A toy infrared pistol is topped by a barrel with toothed rail and front sight; you design its right half. x runs forward, y up, z out from the seam; the bore's axis is at y 1.2.

In the bore lie a tube neck, 7.6 mm across, from x 188 to 193; an emitter behind it, base at x 187, with 0.5 mm leads 2.54 mm apart along z; two flanges, up to 25.8 mm across, from x 213.7 to 216.7; and a 24.4 mm muzzle ring leaving forward. The emitter's wires exit rearward at (172, -7).

Two 2.3x6 mm screws enter from this side at (99, 12.4) and (205, 13.3). Round each, the left half has a spigot, 4.6 mm across, that stands 1.3 mm past the seam. Body posts with 2.9 mm bores, faces at z 1.9, stand at (77, -2.8) and (140, -6.4). The body leaves room for the barrel down to 0.15 mm below the line (29.4, 13.4), (92, -2.5), (172, -2.5), and forward of that for its full round.

Children pull with 50 N. Yearly need: 60,000.

The half must hold the optics in line without adjustment, so their seats are moulded in. It is injection-moulded ABS with 1.8 mm walls, drawn straight off the seam.

The barrel has a radius of 13.6 mm. At the flanges that would leave little wall, so a collar of 14.8 mm radius covers their groove and keeps 1.75 mm. The groove's faces are drafted by 1°, so it narrows from 3.6 mm at the seam to 3.15 mm at the flanges' rim, which leaves them 0.15 mm of play along the bore.

One rib, bored to 7.9 mm, carries the tube's neck. Another stands 0.2 mm behind the emitter, and its narrow slot lets the leads through and keeps the emitter from turning.

Two lugs with 2.5 mm pins, 4 mm long, stand in the body's posts, so the closed body traps the barrel. Screw heads sit in wells, 2.7 mm from the seam. The left half's spigots stand in sockets 1.3 mm deep, which leaves 1.4 mm of seat under each head and 4.6 mm of thread for the other half. The rail has twelve teeth at 8.83 mm pitch.

CAD program (build123d, mm):

```python
"""Right barrel."""

import math
from functools import cache
from build123d import *

DRAFT = 3  # outer walls, and wherever steel shuts on steel
RIB_DRAFT = 0.75  # ribs, bosses and bores
GAP = 0.15  # between mouldings that lie in one another
BEYOND = 30  # past the highest face of any half
LEAD_D = 0.5
MARK, MARK_SLOPE = 0.7, 40  # depth and flanks of the moulded recesses
SHORT_SCREW_LONG = 6
PILOT, CLEAR, WELL, WELL_BOSS, BOSS, SEAT, SPIGOT = 1.8, 2.7, 4.8, 7.2, 4.8, 2.2, 0.8
BARREL_SCREWS_AT = ((99, 12.4), (205, 13.3))
BARREL_SEAT = 2.7  # the barrel's screws sit higher, so that the front one's pilot ends inside the narrow sight
BARREL_EARS = ((77, -2.8), (140, -6.4))
EAR_D, EAR_THICK, EAR_PIN_D, EAR_PIN_LONG = 5.4, 1.8, 2.5, 4
RIB = 1.3
BORE_Y, BARREL_R, BARREL_WALL = 1.2, 13.6, 1.8
KEEL = ((29.4, 13.4, 0), (92, -2.5, 0), (172, -2.5, 0), (172, -20, 0), (230, -20, 0), (230, 40, 0), (38.8, 40, 0))
RAIL = ((26, 8, 0, 0), (163.6, 8, 0, 0.4), (153, 22.7, 1, 1), (50.4, 22.7, 0, 1), (43, 28.3, 1, 1), (26, 28.3, 0, 0))
RAIL_HIGH = 6.5
TEETH, TOOTH_X, TOOTH_PITCH, TOOTH_LONG, TOOTH_Y, TOOTH_HIGH = 12, 47.7, 8.83, 5.1, (21.6, 25.1), 5.4
RAIL_GROOVE_AT, RAIL_GROOVE, RAIL_DIMPLE_PITCH = (96.2, 17.8), (108.8, 3.6), 45.2
REAR_BLOCK = (31.2, 18.6, 34, 22.7)
TOP_STRIP = (157, 12, 171.8, 15.5)
SLASH_AT, SLASH_PITCH, SLASH, SLASH_ANGLE = (84.2, 8.2), 2.4, (8, 0.9), 60
SIGHT = ((180, 10, 0, 0.5), (212, 10, 0, 0.5), (212, 21.4, 0, 3.4), (196.4, 21.4, 1.5, 2))
SIGHT_HIGH, SIGHT_Y, SIGHT_RING_R = 4.6, 17.3, 6
COLLAR_X, COLLAR_R = (209.6, 218.6), 14.8
BEAD_X, BEAD = (207.4, 209), 0.6
MUZZLE_X = 223.6
MUZZLE_R = 12.2
FLANGE_X = 213.7
FLANGE_R = 12.9
FLANGE_THICK = 1.5
TUBE_X = 188
TUBE_NECK_D = 7.6
EMITTER_WIRE_Y = -7
PIN_PITCH = 2.54


def lean(height, angle=DRAFT):
    return height * math.tan(math.radians(angle))


def frame(x0, y0, x1, y1, radius=0):
    return (x0, y0, radius), (x1, y0, radius), (x1, y1, radius), (x0, y1, radius)


def contour(corners, inset=0.0, z=0.0, full=False):
    """A face through corners (x, y, radius), each edge moved in by its inset. With full, outside corners stay round however far in."""
    insets = inset if isinstance(inset, list) else [inset] * len(corners)
    sides = []
    for a, b, moved in zip(corners, (*corners[1:], corners[0]), insets):
        way = Vector(b[0] - a[0], b[1] - a[1]).normalized()
        sides.append((Vector(a[0], a[1], z) + Vector(-way.Y, way.X) * moved, way))
    bends = []
    for k, corner in enumerate(corners):
        (p, u), (q, v) = sides[k - 1], sides[k]
        tip = p + u * ((q - p).cross(v).Z / u.cross(v).Z)
        turn = math.atan2(u.cross(v).Z, u.dot(v))
        radius, loss = corner[2], math.copysign(1, turn) * (insets[k - 1] + insets[k]) / 2
        if not radius:
            bends.append((tip,))
            continue
        radius = radius**2 / (radius + loss) if full and loss > 0 else max(radius - loss, 0.3)
        reach = radius * math.tan(abs(turn) / 2)
        bends.append((tip - u * reach, tip + (v - u).normalized() * (radius / math.cos(turn / 2) - radius), tip + v * reach))
    edges = []
    for here, after in zip(bends, bends[1:] + bends[:1]):
        edges += [Edge.make_three_point_arc(*here)] if len(here) == 3 else []
        edges.append(Edge.make_line(here[-1], after[0]))
    return Face(Wire(edges))


def prism(corners, z0, z1, draft=DRAFT, inset=0.0):
    """An outline drawn up from z0 to z1. It narrows by the draft; a negative draft widens it."""
    with BuildPart() as form:
        if draft:
            loft([contour(corners, inset, z0), contour(corners, inset + lean(z1 - z0, draft), z1)], ruled=True)
        else:
            extrude(contour(corners, inset, z0), amount=z1 - z0, dir=(0, 0, 1))
    return form.part


def bevelled(corners, height, bevel, inset=0.0):
    """A drafted form on the seam whose top edges are bevelled, each by its own width."""
    top = height - inset
    knee = top - bevel
    with BuildPart() as form:
        loft([contour(corners, inset), contour(corners, inset + lean(knee), knee),
              contour(corners, [inset + lean(top) + corner[3] for corner in corners], top)], ruled=True)
    return form.part


@cache
def pillow(corners, height, inset=0.0):
    """A form on the seam whose sides curve over into its top, each by its own width."""
    sections = []
    for t in (k / 6 for k in range(7)):
        z = (height - inset) * (1.9 * t - 0.9 * t * t)
        sections.append(contour(corners, [inset + lean(z) + max(c[3] - 0.8 * inset, 0.3 * c[3]) * t * t for c in corners], z, full=True))
    with BuildPart() as form:
        loft(sections)
    return form.part


def peg(at, diameter, z0, z1, draft=0.0):
    """A round along z with this diameter at z0. It narrows by the draft; a negative draft widens it."""
    with BuildPart() as form:
        with Locations((*at, z0)):
            if draft:
                Cone(diameter / 2, diameter / 2 - lean(z1 - z0, draft), z1 - z0, align=(Align.CENTER, Align.CENTER, Align.MIN))
            else:
                Cylinder(diameter / 2, z1 - z0, align=(Align.CENTER, Align.CENTER, Align.MIN))
    return form.part


def roller(y, radius, x0, x1, z=0.0):
    """A round along x."""
    with BuildPart() as form:
        with BuildSketch(Plane.YZ.offset(x0)):
            with Locations((y, z)):
                Circle(radius)
        extrude(amount=x1 - x0)
    return form.part


def turned(*points):
    """A profile of (radius, z) points turned about z. A pair of points in place of one is an arc, by its middle and its end."""
    with BuildPart() as form:
        with BuildSketch(Plane.XZ):
            with BuildLine():
                last = points[0]
                for step in (*points[1:], points[0]):
                    if isinstance(step[0], tuple):
                        ThreePointArc(last, *step)
                    else:
                        Line(last, step)
                    last = step[1] if isinstance(step[0], tuple) else step
            make_face()
        revolve(axis=Axis.Z)
    return form.part


def rib(x0, y0, x1, y1, z0, z1=BEYOND):
    """A rib that hangs from the ceiling down to z0."""
    return prism(frame(x0, y0, x1, y1), z0, z1, -RIB_DRAFT)


def slice_across(x0, x1, inset=0.0):
    """The drafted slice of the pistol between two places along the barrel."""
    return prism(frame(x0, -40, x1, 40), 0, COLLAR_R + 2, 1, inset)


def across(y, radius, x0, x1, inset=0.0):
    """Half a round along x whose end faces are drafted."""
    return roller(y, radius - inset, x0 - 2, x1 + 2) & slice_across(x0, x1, inset)


@cache
def barrel_form(inset=0.0):
    """The grey barrel's half with rail, sight and collar; a negative inset gives the room it needs."""
    with BuildPart() as form:
        add(across(BORE_Y, BARREL_R, 20, COLLAR_X[0] + 6.5, inset))
        add([bevelled(RAIL, RAIL_HIGH, 1, inset), pillow(SIGHT, SIGHT_HIGH, inset)])
        add(across(SIGHT_Y, SIGHT_RING_R, COLLAR_X[0], COLLAR_X[1] - 0.8, inset))
        if inset > 0:
            add(across(SIGHT_Y - inset, SIGHT_RING_R, COLLAR_X[0], COLLAR_X[1] - 0.8, inset))
        else:
            add(across(BORE_Y, COLLAR_R, COLLAR_X[0], COLLAR_X[1] + (10 if inset else 0), inset))
            add([across(BORE_Y, BARREL_R + BEAD, *BEAD_X, inset), across(SIGHT_Y, SIGHT_HIGH + BEAD, *BEAD_X, inset)])
        add(prism(KEEL, 0, COLLAR_R + 2, DRAFT, inset), mode=Mode.INTERSECT)
    return form.part


def screw_well(at, z0=SEAT):
    return peg(at, WELL, z0, BEYOND, -0.5)


def screw_boss(at, side):
    """Right: a boss round the well, with a seat for the spigot. Left: the boss that the screw cuts into."""
    return peg(at, WELL_BOSS, 0, BEYOND, -0.5) if side > 0 else peg(at, BOSS, 0, BEYOND, -RIB_DRAFT)


def finish_screw_bosses(places, side, depth, seat=SEAT):
    """Spigots and pilots on the left, sockets and wells on the right."""
    spigot = SPIGOT + (seat - SEAT)
    for at in places:
        if side > 0:
            add([screw_well(at, seat), peg(at, CLEAR, 0, seat), peg(at, BOSS, 0, spigot)], mode=Mode.SUBTRACT)
        else:
            with Locations(at):
                add(turned((0, -spigot), (BOSS / 2 - 0.4, -spigot), (BOSS / 2 - 0.1, 0.3 - spigot), (BOSS / 2 - 0.1, 0), (0, 0)))
            add(peg(at, PILOT + lean(depth, 0.6), -spigot, depth, 0.6), mode=Mode.SUBTRACT)


def within(features, room):
    """Bosses and ribs, cut off where they meet the middle of the wall."""
    return [solid for feature in features for solid in (feature & room).solids()]


def ears(places, toward):
    """Lugs whose pins stand in the body's hollow posts."""
    with BuildPart() as part:
        for at, angle in zip(places, toward):
            with Locations(Pos(*at) * Rot(0, 0, angle)):
                add(prism(((-EAR_D / 2, -EAR_D / 2, EAR_D / 2 - 0.1), (4.6, -EAR_D / 2, 0), (4.6, EAR_D / 2, 0),
                           (-EAR_D / 2, EAR_D / 2, EAR_D / 2 - 0.1)), 0, EAR_THICK, DRAFT))
                radius, tip = EAR_PIN_D / 2, EAR_THICK + EAR_PIN_LONG
                add(turned((0, EAR_THICK), (radius, EAR_THICK), (radius - 0.05, tip - 0.4), (radius - 0.4, tip), (0, tip)))
    return part.part


def barrel_notches():
    """The groove for the flanges of lens tube and muzzle ring, the mouth, and the way for the emitter's wires."""
    flanges = across(BORE_Y, FLANGE_R + GAP, FLANGE_X - 0.3, FLANGE_X + 2 * FLANGE_THICK + 0.3)
    mouth = roller(BORE_Y, MUZZLE_R + GAP, FLANGE_X, MUZZLE_X + 2)
    return [flanges, mouth, roller(EMITTER_WIRE_Y, 2.1, KEEL[2][0] - 2, KEEL[2][0] + 4)]


def slashes():
    """Two slanted flutes in the barrel's side, under the rail."""
    with BuildPart() as form:
        with BuildSketch():
            with Locations([(SLASH_AT[0] + k * SLASH_PITCH, SLASH_AT[1]) for k in range(2)]):
                SlotOverall(*SLASH, rotation=SLASH_ANGLE)
        extrude(amount=BARREL_R)
        add(roller(BORE_Y, BARREL_R - MARK / 2, SLASH_AT[0] - SLASH[0], SLASH_AT[0] + SLASH[0]), mode=Mode.SUBTRACT)
    return form.part


side = 1

with BuildPart() as half:
    add(barrel_form())
    trim = [frame(TOOTH_X + k * TOOTH_PITCH, TOOTH_Y[0], TOOTH_X + k * TOOTH_PITCH + TOOTH_LONG, TOOTH_Y[1]) for k in range(TEETH)]
    add([bevelled([(*c, 0.9 * (k == 2)) for k, c in enumerate(tooth)], TOOTH_HIGH, 0.9) for tooth in trim])
    add([prism(frame(*REAR_BLOCK, 0.6), 0, 3), prism(frame(*TOP_STRIP, 0.8), 0, 4.4)])
    add(ears(BARREL_EARS, (75, 90)))
    add(barrel_form(BARREL_WALL), mode=Mode.SUBTRACT)
    with BuildSketch(Plane.XY.offset(RAIL_HIGH - MARK)):
        with Locations(RAIL_GROOVE_AT):
            SlotOverall(*(size - MARK for size in RAIL_GROOVE))
    extrude(amount=2 * MARK, taper=-MARK_SLOPE, mode=Mode.SUBTRACT)
    add([peg((RAIL_GROOVE_AT[0] - 1.4 + k * RAIL_DIMPLE_PITCH, RAIL_GROOVE_AT[1]), 2.2, RAIL_HIGH - MARK, RAIL_HIGH - 0.1, MARK_SLOPE)
         for k in (-1, 0, 1)])
    add(slashes(), mode=Mode.SUBTRACT)
    inside = [screw_boss(at, side) for at in BARREL_SCREWS_AT]
    inside += [rib(x, BORE_Y - BARREL_R, x + RIB, BORE_Y + BARREL_R, 0) for x in (TUBE_X - 1.2 - RIB, TUBE_X + 2.6)]
    add(within(inside, barrel_form(BARREL_WALL / 2)))
    finish_screw_bosses(BARREL_SCREWS_AT, side, SHORT_SCREW_LONG - BARREL_SEAT + 0.4, BARREL_SEAT)
    lead_slot = prism(frame(TUBE_X - 4, BORE_Y - 0.42, TUBE_X, BORE_Y + 0.42), 0, PIN_PITCH / 2 + LEAD_D, RIB_DRAFT)
    add([*barrel_notches(), roller(BORE_Y, TUBE_NECK_D / 2 + GAP, TUBE_X, TUBE_X + 5), lead_slot], mode=Mode.SUBTRACT)
    if side < 0:
        mirror(about=Plane.XY, mode=Mode.REPLACE)

result = half.part
```
